- Plain bearing for the gear and brush shafts of a pool robot, wet and gritty, never greased. Eight per robot: 240,000 a year.
- Datum: the seat under its flange; inward is into the bore.
- Six sit in the chassis: the bore starts 3 mm inside the seat, 21.84 mm wide, and narrows 0.6° a side inward. The next part stands 21.5 mm inward, and a pinion's face runs 2.5 mm out from the seat.
- Two sit in brush cores: bore 21.92 at the seat, narrowing 0.6° a side inward; the flange lies in a 28.6 mm counterbore, and a fixed face stands 2.1 mm out from the seat.
- Shaft or stub: 15.95 mm at the seat, narrowing 0.6° a side inward. The shafts in the chassis pass right through; the stubs in the brush cores end 14.4 mm inward.
- 120 rpm, both ways. Worst loads: 75 N from a pinion, centred 10 mm outside the seat, and 40 N from a gear 27 mm inside it.

HDPE takes up practically no water, so its running clearance stays put where nylon would swell shut. It is also cheap enough to treat as the wear part.

Both loads overhang the seat, one on each side, so length matters more than wall. The barrel runs 21 mm inward and stops 0.5 short of the next part. Even if the loads add up, 115 N over 16 × 22 mm is a mean of 0.33 MPa, with more at the ends from tipping.

Outside it is 22 mm at the seat, about 0.1 mm over the bore, for a press fit. Outside and bore both taper at 0.6 degrees. The bore follows the shaft, so the clearance as moulded is 0.2 mm a side along the whole length (in a brush core, along the 14.4 mm that the stub reaches inward), a little less once pressed in, and the mould's draft costs no bearing surface.

The flange is 28 mm across and 2 thick, which fits the brush core's counterbore, so one bush serves all eight places.

CAD program (CadQuery, mm):

```python
"""Bush: all eight, in their places in the robot. x across from its centre plane, y rearward from the front axle, z up from the floor."""

import math
import cadquery as cq

SIDES = (1, -1)
WALL = 3
SLIGHT = math.tan(math.radians(0.6))  # draft of bore and barrel
WHEELBASE = 264
WHEEL_R = 108
MODULE = 2
RING_TEETH = 94
PINION_TEETH = 17
GEAR_TEETH = 32
RING_CENTRES = MODULE * (RING_TEETH - PINION_TEETH) / 2
GEAR_CENTRES = MODULE * GEAR_TEETH
BRUSH_R = 51
BRUSH_Z = BRUSH_R - 1  # the floor bends each blade as it passes
BRUSH_Y = -math.sqrt(RING_CENTRES**2 - (WHEEL_R - BRUSH_Z) ** 2)
MOTOR_Y, MOTOR_Z = WHEELBASE / 2, 70
_span = math.hypot(MOTOR_Y, WHEEL_R - MOTOR_Z)
IDLER_ANGLE = math.acos((_span**2 + RING_CENTRES**2 - GEAR_CENTRES**2) / (2 * _span * RING_CENTRES)) - math.atan2(WHEEL_R - MOTOR_Z, MOTOR_Y)
IDLER_Y, IDLER_Z = RING_CENTRES * math.cos(IDLER_ANGLE), WHEEL_R + RING_CENTRES * math.sin(IDLER_ANGLE)
IDLERS = (IDLER_Y, WHEELBASE - IDLER_Y)
BOSS_X = 171
SHAFT_D = 16
BUSH_D = 22
CORE_BUSH_X = 9.6


def make_bush():
    """Origin on the seat under its flange, z out of the bore. The flange is caught between its seat and the part that runs against it."""
    r, bore, length = BUSH_D / 2, SHAFT_D / 2 + 0.2, 21
    profile = [
        (bore + 0.5, 2),
        (r + 3, 2),
        (r + 3, 0),
        (r, 0),
        (r - 20.4 * SLIGHT, 0.6 - length),
        (r - 0.8, -length),
        (bore - 23 * SLIGHT, -length),
        (bore - SLIGHT, 1.4),
    ]
    return cq.Workplane("XZ").polyline(profile).close().revolve(360, (0, 0, 0), (0, 1, 0))


def on_axle(side, x, y, z):
    """A place with z outward on that side (1 is the left) and x to the rear."""
    return cq.Location(cq.Plane(origin=(side * x, y, z), xDir=(0, 1, 0), normal=(side, 0, 0)))


def row(piece, x, spots):
    return [piece.val().moved(on_axle(s, x, y, z)) for s, y, z in spots]


idlers = [(s, y, IDLER_Z) for s in SIDES for y in IDLERS]
brushes = [(s, BRUSH_Y, BRUSH_Z) for s in SIDES]

bushes = row(make_bush(), BOSS_X + WALL, idlers + brushes) + row(make_bush(), -CORE_BUSH_X, [(-s, y, z) for s, y, z in brushes])

result = cq.Workplane(obj=cq.Compound.makeCompound(bushes))
```
